A vacuum cup hangs from a steel 3/8-18 NPT nipple, and this part is the port that receives it, seals on its taper and passes the air. A glass-filled nylon hub is moulded round it. Measured from the port's mouth, the hub is a boss 25 mm round with two flats 22 mm apart for the first 8.9 mm, then a collar 32 mm across as far as 10.3 mm, then a flange 53 mm across, down to an underside at 14.5 mm where the air way must stay open. The nipple pulls with 458 N along the axis and 200 N across it, and the joint is tightened to 10 N m by the boss's flats. Oil is present throughout. The yearly need is 20,000.

Wedging by a taper thread is the main load, and nylon would creep under it, so the port is metal. C360 brass turns and threads quickly from bar and does not rust.

The length is 14.5 mm, right through the hub. A 20 mm barrel leaves 1.6 to 1.9 mm of brass over the thread's roots and still 1 mm of nylon under the flats. At the mouth it steps down to a 19 mm ring, which gives the nylon 1.5 mm there.

Two 21 mm knurled bands sit low, inside the flange. Their shoulders offer 64 mm², so 458 N presses the nylon at 7 MPa. At 10 N m the knurls see about 5 MPa of shear over their 3 mm of total width. The gap between the bands fills with nylon.

The thread is a true 1:16 taper, since a parallel one would not seal. A 17.8 mm countersink leads the nipple in, and one of 16.4 mm at the back removes the last thread's feather edge.

The model, in build123d:

```python
"""Thread insert. Brass port; its origin is the middle of its mouth."""

from math import atan, ceil, degrees, radians, tan
from build123d import *

NPT_PITCH = 25.4 / 18
NPT_GAUGE_D = 15.926  # pitch diameter at the mouth
NPT_TAPER = 1 / 16  # on the diameter
NPT_ANGLE = 60
NPT_FLAT = 0.1  # at crest and root
MOUTH_D = 17.8
BACK_MOUTH_D = 16.4  # takes the feather edge off the last thread
INSERT_D = 19
INSERT_CHAMFER = 0.3
INSERT_LENGTH = 14.5
RIM_LENGTH = 1  # of the ring at the mouth
BARREL_D = 20  # takes the wedging of the taper thread
KNURL_D = 21  # two bands of straight knurl, pitch 0.8, drawn plain
KNURL_WIDTH = 1.5
UNDERCUT_WIDTH = 1.3
NPT_HEIGHT = (NPT_PITCH / 2 - NPT_FLAT) / tan(radians(NPT_ANGLE / 2))
NECK_LENGTH = INSERT_LENGTH - 2 * KNURL_WIDTH - UNDERCUT_WIDTH
BARREL_START = RIM_LENGTH + (BARREL_D - INSERT_D) / 2


def npt_minor(depth):
    """Diameter over the port's crests at a depth below its mouth."""
    return NPT_GAUGE_D - NPT_HEIGHT - depth * NPT_TAPER


def half_section(corners):
    """A sketch in the XZ plane through corners (r, z), or (r, z, radius) where they are rounded."""
    with BuildSketch(Plane.XZ) as section:
        Polygon(*[corner[:2] for corner in corners], align=None)
        for r, z, radius in (corner for corner in corners if len(corner) == 3):
            fillet(section.vertices().sort_by_distance((r, z, 0))[0], radius)
    return section.sketch


LEAD_IN = (MOUTH_D - npt_minor(0)) / (2 - NPT_TAPER)
LEAD_OUT = INSERT_LENGTH - (BACK_MOUTH_D - npt_minor(INSERT_LENGTH)) / (2 + NPT_TAPER)


def insert_corners():
    """The insert's barrel, its knurled bands and the undercut between them, measured from its mouth."""
    upper_band_end = NECK_LENGTH + KNURL_WIDTH
    return [
        (INSERT_D / 2, -RIM_LENGTH),
        (BARREL_D / 2, -BARREL_START),
        (BARREL_D / 2, -NECK_LENGTH),
        (KNURL_D / 2, -NECK_LENGTH),
        (KNURL_D / 2, -upper_band_end),
        (BARREL_D / 2, -upper_band_end),
        (BARREL_D / 2, -upper_band_end - UNDERCUT_WIDTH),
        (KNURL_D / 2, -upper_band_end - UNDERCUT_WIDTH),
        (KNURL_D / 2, -INSERT_LENGTH),
    ]


def thread_groove():
    """The right-handed taper thread that shows in the port, from behind the insert to above its mouth."""
    turns = ceil(INSERT_LENGTH / NPT_PITCH) + 1
    z = (1 / 2 - turns) * NPT_PITCH
    with BuildLine():
        helix = Helix(NPT_PITCH, turns * NPT_PITCH, npt_minor(-z) / 2, center=(0, 0, z), cone_angle=degrees(atan(NPT_TAPER / 2)))
    path = Wire([helix.edge().trim(turn / turns, (turn + 1) / turns) for turn in range(turns)])
    root = npt_minor(-z) / 2 + NPT_HEIGHT
    opening = NPT_PITCH - NPT_FLAT / 3
    inner = root - (opening - NPT_FLAT) / 2 / tan(radians(NPT_ANGLE / 2))
    vee = half_section([(inner, z - opening / 2), (root, z - NPT_FLAT / 2), (root, z + NPT_FLAT / 2), (inner, z + opening / 2)])
    with BuildPart() as groove:
        sweep(vee, path, is_frenet=True)
    return groove.part


blank = half_section([(0, 0), (INSERT_D / 2, 0), *insert_corners(), (0, -INSERT_LENGTH)])
bore = half_section([
    (0, 0), (MOUTH_D / 2, 0), (npt_minor(LEAD_IN) / 2, -LEAD_IN), (npt_minor(LEAD_OUT) / 2, -LEAD_OUT),
    (BACK_MOUTH_D / 2, -INSERT_LENGTH), (0, -INSERT_LENGTH)])
groove = thread_groove()
with BuildPart() as insert:
    revolve(blank, Axis.Z)
    chamfer(insert.edges().filter_by(GeomType.CIRCLE).sort_by(Axis.Z)[-1], INSERT_CHAMFER)
    revolve(bore, Axis.Z, mode=Mode.SUBTRACT)
    add(groove, mode=Mode.SUBTRACT)

result = insert.part
```
